- Top cover of an underwater cleaner, which also leads the water from three pumps to two outlets.
- Coordinates: x along travel, y across, z from the pool floor; mm.
- Pumps blow up through 41 mm holes in a plate at z = 120: one at (66, 0) for the front outlet, two at (-46, ±27), each for its own half of the rear outlet.
- Outlets stand on that plate from x = ±80.5 outward, 66.7 wide at the foot and 64.6 at z = 140.5.
- Four screw towers end at z = 140: (-10, ±34), (30, ±31). Those at (-10, 34) and (30, -31) carry a rim 1.8 high round a recess 7.4 across.
- A knob at (-54, 0) has a 6 mm stem and two lugs, radius 8 to 11.8, 30 degrees long. It turns 90 degrees, must click at both ends, is sprung down with 14 N and may see 1.5 N m.
- A tower top at z = 153.4 carries a push button at x = 15 and a charge socket at x = 31.8; both need access.
- A rubber button and a rubber charge cap, together 20.6 wide, fill the top from x = 5 to 43.5; a finger lifts the cap by a lip at its front. Behind them a clear strip, 4.4 wide and narrowing to 2.6 at x = -20.5, shows the lamps in the tower.
- Sun, chlorinated water. 50,000 a year.

Cover and ducts are one injection moulding in ASA with a 2.5 skin, because ducts moulded to the roof leave no joint there to leak between pumps.

A curved wall at radius 22 follows the front throat. Another encloses the rear pair, and a rib on the centreline divides their streams up to the outlet. These walls are 2.1 thick at the roof and taper toward the plate, so that they leave the mould.

Screw bosses 7.2 across stand on the towers. In the two recesses they have 0.1 a side and locate the deck.

The knob's stops are the ends of two arc tracks, 1.6 deep and 120 degrees long: 30 for the lug and 90 for its travel. At 1.5 N m each end takes 76 N. A ridge 0.5 high with slopes of 35 degrees fills the middle of each track, so the sprung knob drops behind it at both ends.

The top has one opening for button, socket and strip, and a finger dish in front of it.

The model, in build123d:

```python
"""Deck."""

import functools
import math
from build123d import *

WALL = 2.5
PLATE = 120
DECK_TOP = 158.5
TURRET_BASE = [(72, 34), (47, 47), (0, 52), (-62, 56), (-98, 37.5)]
TURRET_EDGE = [(67, 31, 157), (46, 43, 158), (0, 48, 158.2), (-52, 46.5, 154.5), (-77.5, 34, 148.5)]
TURRET_CROWN = [(62, 26, 158.2), (44, 35, 158.4), (2, 37, 158.4), (-32, 35, 158), (-48, 26, 157.5)]
TURRET_FLAT = [(56, 20), (42, 26), (4, 26), (-14, 24), (-24, 18)]
TURRET_BENDS, TURRET_CREASES = [7, 11, 22, 24, 10], [0, 0, 14, 0]
COLLAR_CREST = [(80, 36.5, 152), (50, 52.5, 155), (-60, 55.8, 160.6)]
COLLAR_BENDS, COLLAR_END, MOAT = [6, 9, 2], -33, 149
LARGE = (3.5, 13, 2.9, 3.9, 7.2)
DECK_SCREWS = [(-10, 34), (30, 31)]
DECK_SEAT = 140
PUMPS = {"front": (66, 0), "left": (-46, 27), "right": (-46, -27)}
THROAT_D = 41
FRAME_HALF = 32.3
FRAME_TOP = 140.5
FRAME_BACK = -80.5
FRAME_TOE = -100
KNOB_X = -54
KNOB_D = 27
KNOB_TURN = 90
KNOB_BOSS_TOP, KNOB_BOSS_UNDER = 159.2, 156.6
STEM_D = 6
LUG_R = (8, 11.8)
LUG_ARC = (75, 105)
TRACK_FLOOR, DETENT, DETENT_SLOPE = 157.6, 0.5, 35  # a ridge in each lug's track keeps the knob at off or on
PAD = [(5, 2.6), (14, 10.3), (43.5, 9.8)]
PAD_SEAM = 24
DISH_END = 52
DISH_FLOOR = 155.2
PAD_PLAY = 0.35
STRIP_TIP, STRIP_ROOT = (-20.5, 1.3), (4.7, 2.2)


def level(plan, z):
    return [(x, y, z) for x, y, *_ in plan]


def both_sides(half):
    """A whole ring from its left half."""
    return [Vector(p) for p in half] + [Vector(x, -y, z) for x, y, z in half[::-1] if y]


def grown(half, by):
    """A half ring moved outward in plan, at the same heights."""
    ring, out = both_sides(level(half, 0)), []
    for i, (x, y, *z) in enumerate(half):
        a, b = ((q - p).normalized().cross(Vector(0, 0, 1)) for p, q in ((ring[i - 1], ring[i]), (ring[i], ring[(i + 1) % len(ring)])))
        shift = (a + b) * (by / (1 + a.dot(b)))
        out.append((x + shift.X, y and y + shift.Y, *z))
    return out


def inside(halves, wall):
    """The rings of the face that lies one wall inside a skin listed from the bottom up; the first and last ring don't stay level with their caps."""
    rings, out = [both_sides(h) for h in halves], []
    for j, ring in enumerate(rings):
        row = []
        for i, p in enumerate(ring[:len(halves[j])]):
            along = [p - ring[i - 1], ring[(i + 1) % len(ring)] - p]
            across = [rings[k + 1][i] - rings[k][i] for k in (j - 1, j) if 0 <= k < len(rings) - 1]
            normals = [b.cross(a).normalized() for a in along for b in across]
            shift = sum(normals, Vector()).normalized()
            for _ in range(8):
                shift += sum((n * (1 - n.dot(shift)) for n in normals), Vector()) / len(normals)
            q = p + shift * wall
            row.append((q.X, p.Y and q.Y, q.Z))
        out.append(row)
    return out


def blended(points, setbacks, closed):
    """Control points of parabolic spans: straight from corner to corner, rounded at each."""
    def toward(i, k):
        way = points[k] - points[i]
        return points[i] + way * min(setbacks[i] / way.length, 0.94 * setbacks[i] / (setbacks[i] + setbacks[k]))

    runs = [[toward(i, i - 1), p, toward(i, (i + 1) % len(points))] if setbacks[i] else [p] for i, p in enumerate(points)]
    ends = runs[:1] if closed else []
    out = [p for run, after in zip(runs, runs[1:] + ends) for p in (*run, (run[-1] + after[0]) / 2)]
    return out + (runs[0][:1] if closed else runs[-1])


def outline(half, bends):
    return blended(both_sides(half), bends + [b for b, p in zip(bends[::-1], half[::-1]) if p[1]], True)


def flat(ring):
    spans = [ring[i:i + 3] for i in range(0, len(ring) - 1, 2)]
    return Face(Wire([Edge.make_bezier(*span) for span in spans]))


def skin(halves, bends, creases=None, hoop=False):
    """A solid through the rings, with flat ends; a hoop runs from its last ring back to its first."""
    rings = [outline(h, bends) for h in halves]
    net = [blended(column, creases or [0] * len(rings), hoop) for column in zip(*rings)]
    faces = [Face.make_bezier_surface([column[j:j + 3] for column in net[i:i + 3]]) for i in range(0, len(net) - 1, 2) for j in range(0, len(net[0]) - 1, 2)]
    return Solid(Shell(faces if hoop else [*faces, flat(rings[0]), flat(rings[-1])])).fix()


def hollow(rings, wall, floor, roof):
    """The rings of a skin's room, between two levels."""
    first, *middle, last = inside(rings, wall)
    return [level(first, floor), *middle, level(last, roof)]


TURRET_RINGS = [level(TURRET_BASE, PLATE), TURRET_EDGE, TURRET_CROWN, level(TURRET_FLAT, DECK_TOP)]


def turret_skin(wall=0.0):
    return skin(hollow(TURRET_RINGS, wall, PLATE - 1, DECK_TOP - wall) if wall else TURRET_RINGS, TURRET_BENDS, TURRET_CREASES)


def collar_skin(wall=0.0):
    """The raised edge round the deck's front, with the moat inside it."""
    foot = level(grown(COLLAR_CREST, 0.7 - wall), PLATE - bool(wall))
    if wall:
        rings = [foot, level(grown(COLLAR_CREST, 0.1 - wall), MOAT + 2.5 - wall), level(grown(COLLAR_CREST, -5.5), MOAT - wall)]
    else:
        rings = [foot, COLLAR_CREST, grown(COLLAR_CREST, -1.8), level(grown(COLLAR_CREST, -6), MOAT)]
    return skin(rings, COLLAR_BENDS) & tapered(oblong(COLLAR_END - 1.4 + wall, 120, -90, 90), PLATE - 2, 170, 2)


def paired(spots):
    return [(x, side * y) for x, y in spots for side in ((1, -1) if y else (1,))]


def polygon(points, r=0.0):
    face = Face(Wire.make_polygon(points))
    return face.fillet_2d(r, face.vertices()) if r else face


def oblong(x0, x1, y0, y1, r=0.0):
    return polygon([(x0, y0), (x1, y0), (x1, y1), (x0, y1)], r)


def sector(r0, r1, start, end):
    inner, outer = (Edge.make_circle(r, start_angle=start, end_angle=end) for r in (r0, r1))
    return Face(Wire([outer, Edge.make_line(outer @ 1, inner @ 1), inner, Edge.make_line(inner @ 0, outer @ 0)]))


def tapered(face, root, tip, draft=1.0):
    """The face, drawn from height root to height tip, and narrowing on the way."""
    face, way = Pos(0, 0, root) * face, Vector(0, 0, tip - root)
    face = face if face.normal_at().dot(way) > 0 else -face
    return Solid.extrude_taper(face, way, draft) if draft else Solid.extrude(face, way)


def pad(face, root, tip, draft=1.0, at=(Location(),), mode=Mode.ADD):
    solid = tapered(face, root, tip, draft)
    add([place * solid for place in at], mode=mode)


def pocket(face, mouth, floor, draft=1.0, at=(Location(),)):
    pad(face, mouth, floor, draft, at, Mode.SUBTRACT)


def boss(spots, d, root, tip, draft=1.0, mode=Mode.ADD):
    """Round bosses, d across at the tip."""
    h, way = abs(tip - root), (0, 0, tip - root)
    planes = [Plane((x, y, root), z_dir=way) for x, y in spots]
    add([Solid.make_cone(d / 2 + h * math.tan(math.radians(draft)), d / 2, h, p) if draft else Solid.make_cylinder(d / 2, h, p) for p in planes], mode=mode)


def bore(spots, d, mouth, floor, draft=0.0):
    boss(spots, d, mouth, floor, draft, Mode.SUBTRACT)


def pilot(spots, screw, mouth, floor):
    """Cored holes for a screw that cuts its own thread."""
    bore(spots, screw[2] - 0.1, mouth, floor, 0.52)


def across(profile, half):
    """A profile in (x, z), drawn out along y to each side."""
    return Solid.extrude(Plane.XZ.offset(-half) * profile, (0, -2 * half, 0))


ENDS = [Location(), Rot(0, 0, 180)]


def pad_plan(out):
    (x0, y0), (x1, y1), (x2, y2) = PAD
    face = polygon([(x0 - out, -y0 - out / 2), (x1 - out / 2, -y1 - out), (x2 + out, -y2 - out), (x2 + out, y2 + out), (x1 - out / 2, y1 + out), (x0 - out, y0 + out / 2)])
    face = face.fillet_2d(2.5 + out, face.vertices().group_by(Axis.X)[2])
    return face.fillet_2d(8, [v for v in face.vertices() if abs(v.X - x1 + out / 2) < 0.01])


def strip_plan(out, ahead=0.0):
    (x0, y0), (x1, y1) = STRIP_TIP, STRIP_ROOT
    face = polygon([(x0 - out, -y0 - out), (x1 + ahead, -y1 - out), (x1 + ahead, y1 + out), (x0 - out, y0 + out)])
    return face.fillet_2d(y0 + out - 0.15, face.vertices().group_by(Axis.X)[0])


def knob_boss(wall=0.0):
    with BuildPart() as hump:
        with BuildSketch(Plane.XZ):
            with BuildLine():
                top, r = KNOB_BOSS_TOP - wall * 1.04, KNOB_D / 2 - wall
                Polyline((r + 7.5, 149.5 - wall / 2), (r + 7.5, 148 - wall), (0, 148 - wall), (0, top), (r, top))
                Bezier((r, top), (r + 2, 152), (r + 7.5, 149.5 - wall / 2))
            make_face()
        revolve(axis=Axis.Z)
    return Pos(KNOB_X, 0) * hump.part


def finger_dish(wall=0.0):
    """It sinks toward the charge cap, under whose lip it ends."""
    front, top = PAD[2][0], DECK_TOP + 0.1
    rise = (top - DISH_FLOOR) / (DISH_END - front)
    ramp = polygon([(front - 9, top), (front - 9, DISH_FLOOR - wall), (front + wall / 5, DISH_FLOOR - wall), (DISH_END + wall / 5 + wall / rise, top)])
    plan = oblong(front - 2 - wall / 5, DISH_END + 0.5 + wall, -11 - wall, 11 + wall)
    plan = plan.fillet_2d(6 + wall, plan.vertices().group_by(Axis.X)[-1])
    return across(ramp, 20) & tapered(plan.fillet_2d(1, plan.vertices().group_by(Axis.X)[0]), top, DISH_FLOOR - wall - 1, 8)


def chamber_walls():
    """Plans of the walls that part the pump chambers from the middle of the turret."""
    (fx, _), (rx, ry), r = PUMPS["front"], PUMPS["left"], THROAT_D / 2 + 1.5
    with BuildLine() as front:
        arc = CenterArc((fx, 0), r, 122, 116)
        PolarLine(arc @ 0, 34, 32)
        PolarLine(arc @ 1, 34, -32)
    with BuildLine() as rear:
        FilletPolyline((rx + r, 62), (rx + r, 6), (KNOB_X, 6), radius=ry - 6)
        mirror(about=Plane.XZ)
        ThreePointArc((KNOB_X, 6), (KNOB_X - 6, 0), (KNOB_X, -6))
    return [Face(line.wire().offset_2d(1.05)) for line in (front, rear)] + [oblong(FRAME_BACK + 0.3, KNOB_X - 6, -1.05, 1.05)]


def outlet_notches():
    return [end * tapered(oblong(FRAME_TOE - 9, FRAME_BACK + reach, -FRAME_HALF - 1.3, FRAME_HALF + 1.3), PLATE - 1, FRAME_TOP + 0.1, 3) for end, reach in zip(ENDS, (1.1, 4.4))]


@functools.cache
def make_deck():
    knob = [(KNOB_X, 0)]
    walls, hump, hump_room, dish, dish_wall = chamber_walls(), knob_boss(), knob_boss(WALL), finger_dish(), finger_dish(WALL)
    under, tracks = DECK_TOP - WALL, [Pos(KNOB_X, 0) * end for end in ENDS]
    ridge = sector(LUG_R[0] - 1.2, LUG_R[1] + 1.2, LUG_ARC[1] - 3, LUG_ARC[0] + KNOB_TURN + 3)
    track = sector(LUG_R[0] - 0.3, LUG_R[1] + 0.3, LUG_ARC[0], LUG_ARC[1] + KNOB_TURN)
    with BuildPart() as room:
        add([turret_skin(WALL), collar_skin(WALL), hump_room])
        add(dish_wall, mode=Mode.SUBTRACT)
        for plan in walls:
            pocket(plan, DECK_TOP + 1, PLATE - 2, 0.55)
        boss(paired(DECK_SCREWS), LARGE[4], DECK_TOP, DECK_SEAT, mode=Mode.SUBTRACT)
    with BuildPart() as deck:
        add([turret_skin(), collar_skin(), hump])
        pad(oblong(KNOB_X - 18.5, KNOB_X - 12, -1.6, 1.6, 1.2), 149, KNOB_BOSS_TOP - 0.2, 2)  # index rib under the knob's pointer
        add(room.part, mode=Mode.SUBTRACT)
        add(outlet_notches(), mode=Mode.SUBTRACT)
        pilot(paired(DECK_SCREWS), LARGE, DECK_SEAT, DECK_TOP - WALL - 1)
        bore(knob, STEM_D + 0.3, KNOB_BOSS_TOP, KNOB_BOSS_UNDER - 1)
        pocket(track, KNOB_BOSS_TOP, TRACK_FLOOR, 0, tracks)  # the knob's two lugs stop at the ends of these
        pad(ridge, TRACK_FLOOR, TRACK_FLOOR + DETENT, 90 - DETENT_SLOPE, tracks)
        add(dish, mode=Mode.SUBTRACT)
        pocket(pad_plan(PAD_PLAY), DECK_TOP + 1, under - 0.5, 0)
        pocket(oblong(PAD[1][0] - 3, PAD_SEAM - 0.5, -PAD[1][1] - 1.2, PAD[1][1] + 1.2), under - 0.1, under + 1.1, 45)  # lead-in for the button
        pocket(strip_plan(0.1, 1), DECK_TOP + 1, DECK_TOP - WALL - 0.5, 0)
    return deck.part


result = make_deck()
```
